Two slides, left and right, carry a seam welder's rollers across the work: 60 a year, in dry nitrogen. Datum: lower guide shaft's axis, middle of the roller arm; mm.

- Shafts: 16 mm, the second 70 up; ball bushes 28 x 70.
- Ball screws: 35 ahead (drives left slide) and 35 behind (right); the other passes freely. Nut: 24 mm body, M4 on 32 circle, flange outward, 360 N.
- Arm: 17 mm fork on an 8 mm pin, 53.5 down. Roller: 49 N upward, 105 ahead; tip 28 inward.
- Lift plate, 27 up: M5 at ±14, 41 ahead; pulls up 74 N.
- Underside, 19 down: M4 stop screw 15 right, 50 ahead; sensor, M3 at 6 left and 2 right, 46 ahead.
- Top, 90 up: 6 mm stop pin and 6 x 3 magnet, 18 and 6 toward the slide's own screw.
- Tower's front, 25 ahead: M3 for a cable tie mount, 48 up.
- Slides meet on a 7.5 mm buffer before roller tips touch.

One pattern serves both sides. It has both nut bores, with flange threads on opposite faces, and stop and magnet holes on both lanes. It is milled from 6061-T6, with all bores in one setting, and black anodised.

The roller's push tips the slide with 49 × 105 = 5.1 N m. Shafts 70 mm apart turn that into a pair of 74 N forces, so a tower 50 mm deep carries the upper bush.

The body is 50 mm wide. With the buffer, two slides stop 57.5 mm apart, and roller tips that reach 28 mm each keep 1.5 mm between them. The 70 mm bushes stick out, mostly outward.

The nut bores are 24.5 mm and leave 8.75 mm of metal beside the bush. The other slide's 12 mm screw passes through the unused one.

In front the body drops to a ledge for the lift plate. Below, a 16 mm tongue fits the arm's fork with 0.5 mm each side; a set screw from behind holds the pivot pin. The rear top is cut away at 45°.

CAD program (CadQuery, mm):

```python
"""Cross slide."""

import math
import cadquery as cq

NUT_BORE = 24.5
NUT_CIRCLE = 32
BUSH_D = 28
MAGNET_SEAT = (6.1, 3)
SCREW_OFFSET = 35
UPPER_SHAFT = 70
BAR_W = 50
DOG_LANE = 18
MAGNET_LANE = 6
SLIDE_W = 50
SLIDE_L = 110
SLIDE_UNDER = 19
SLIDE_LEDGE = 27
SLIDE_TOP = 90
TONGUE_W = 16
SLIDE_HEEL, SLIDE_NECK, BUSH_SCREW_X = 22, 52, 14
ARM_SENSOR_BOLTS = (3, 11)
ARM_SENSOR_AT = (-9, -46)
PIVOT_DROP = 53.5
PIVOT_D = 8
TONGUE_L = 24
SLIDE_R = 8.5
DOWN_STOP_Y = -50
LIFT_BOLTS = 28
LIFT_BOLT_Y = -41
HANGER_X = 15
PITCH = {3: 0.5, 4: 0.7, 5: 0.8, 6: 1, 8: 1.25}
PIN_PRESS = 0.02
LEAD_IN = 0.5
STOP_PIN = 6
MOUNTS = {"slide": (0, 48)}  # x and z of the cable tie mount's screw in the tower's front


def tap(places, m, deep):
    """Blind threads, with the core hole two pitches deeper."""
    core = deep + math.copysign(2 * PITCH[m], deep)
    thread = places.circle(m / 2).extrude(deep)
    return thread.union(places.circle((m - PITCH[m]) / 2).extrude(core))


half, tower = SLIDE_L / 2, BAR_W / 2

slide = (
    cq.Workplane("YZ")
    .polyline([(-half, -SLIDE_UNDER), (half, -SLIDE_UNDER), (half, SLIDE_HEEL), (tower, SLIDE_NECK),
               (tower, SLIDE_TOP), (-tower, SLIDE_TOP), (-tower, SLIDE_LEDGE), (-half, SLIDE_LEDGE)])
    .close()
    .extrude(SLIDE_W / 2, both=True)
)
for y, z, radius in ((-half, -SLIDE_UNDER, 1), (half, -SLIDE_UNDER, 4), (tower, SLIDE_NECK, 10), (-tower, SLIDE_LEDGE, SLIDE_R)):
    slide = slide.edges(cq.selectors.NearestToPointSelector((0, y, z))).fillet(radius)

# the arm swings on it
tongue = (
    cq.Workplane("YZ")
    .moveTo(-tower, 0)
    .lineTo(-tower, -SLIDE_UNDER)
    .lineTo(-TONGUE_L / 2 - SLIDE_R, -SLIDE_UNDER)
    .tangentArcPoint((-TONGUE_L / 2, -SLIDE_UNDER - SLIDE_R), relative=False)
    .lineTo(-TONGUE_L / 2, -PIVOT_DROP)
    .threePointArc((0, -PIVOT_DROP - TONGUE_L / 2), (TONGUE_L / 2, -PIVOT_DROP))
    .lineTo(TONGUE_L / 2, -SLIDE_UNDER - SLIDE_R)
    .tangentArcPoint((TONGUE_L / 2 + SLIDE_R, -SLIDE_UNDER), relative=False)
    .lineTo(tower, -SLIDE_UNDER)
    .lineTo(tower, 0)
    .close()
    .moveTo(0, -PIVOT_DROP)
    .circle(PIVOT_D / 2)
    .extrude(TONGUE_W / 2, both=True)
)
slide = slide.union(tongue)

# bores for the bushes and the nuts, with a lead-in at both ends
bores = (
    cq.Workplane("YZ")
    .pushPoints([(0, 0), (0, UPPER_SHAFT)])
    .circle(BUSH_D / 2)
    .pushPoints([(-SCREW_OFFSET, 0), (SCREW_OFFSET, 0)])
    .circle(NUT_BORE / 2)
    .extrude(SLIDE_W / 2, both=True)
)
slide = slide.cut(bores)
slide = slide.faces("<X or >X").edges().filter(lambda e: e.IsClosed()).chamfer(LEAD_IN)

for k in (-1, 1):
    nut = cq.Workplane("YZ", origin=(k * SLIDE_W / 2, k * SCREW_OFFSET, 0))
    slide = slide.cut(tap(nut.polarArray(NUT_CIRCLE / 2, 45, 360, 4), 4, -k * 12))

top = cq.Workplane("XY", origin=(0, 0, SLIDE_TOP))
ledge = cq.Workplane("XY", origin=(0, 0, SLIDE_LEDGE))
under = cq.Workplane("XY", origin=(0, 0, -SLIDE_UNDER))
magnet_d, magnet_deep = MAGNET_SEAT

stop_pins = top.pushPoints([(0, -DOG_LANE), (0, DOG_LANE)]).circle((STOP_PIN - PIN_PRESS) / 2).extrude(-10)
slide = slide.cut(stop_pins)
magnets = (
    cq.Workplane("XY", origin=(0, 0, SLIDE_TOP))
    .pushPoints([(0, -MAGNET_LANE), (0, MAGNET_LANE)])
    .circle(magnet_d / 2)
    .extrude(-magnet_deep)
)
slide = slide.cut(magnets)
slide = slide.cut(tap(ledge.pushPoints([(-LIFT_BOLTS / 2, LIFT_BOLT_Y), (LIFT_BOLTS / 2, LIFT_BOLT_Y)]), 5, -11.5))

# set screws into the two bushes and the pivot
slide = slide.cut(under.center(BUSH_SCREW_X, 0).circle(4 / 2).extrude(SLIDE_UNDER))
slide = slide.cut(cq.Workplane("XZ", origin=(0, tower, UPPER_SHAFT)).circle(4 / 2).extrude(tower))
slide = slide.cut(cq.Workplane("XZ", origin=(0, TONGUE_L / 2, -PIVOT_DROP)).circle(4 / 2).extrude(TONGUE_L / 2))

down_stop = cq.Workplane("XY", origin=(HANGER_X, DOWN_STOP_Y, -SLIDE_UNDER))
slide = slide.cut(tap(down_stop.pushPoints([(0, 0)]), 4, 16))
arm_sensor = cq.Workplane("XY", origin=(*ARM_SENSOR_AT, -SLIDE_UNDER))
slide = slide.cut(tap(arm_sensor.pushPoints([(u, 0) for u in ARM_SENSOR_BOLTS]), 3, 6))
tie_mount = cq.Workplane("XZ", origin=(0, -BAR_W / 2, 0))
slide = slide.cut(tap(tie_mount.pushPoints([MOUNTS["slide"]]), 3, -6))

result = slide
```
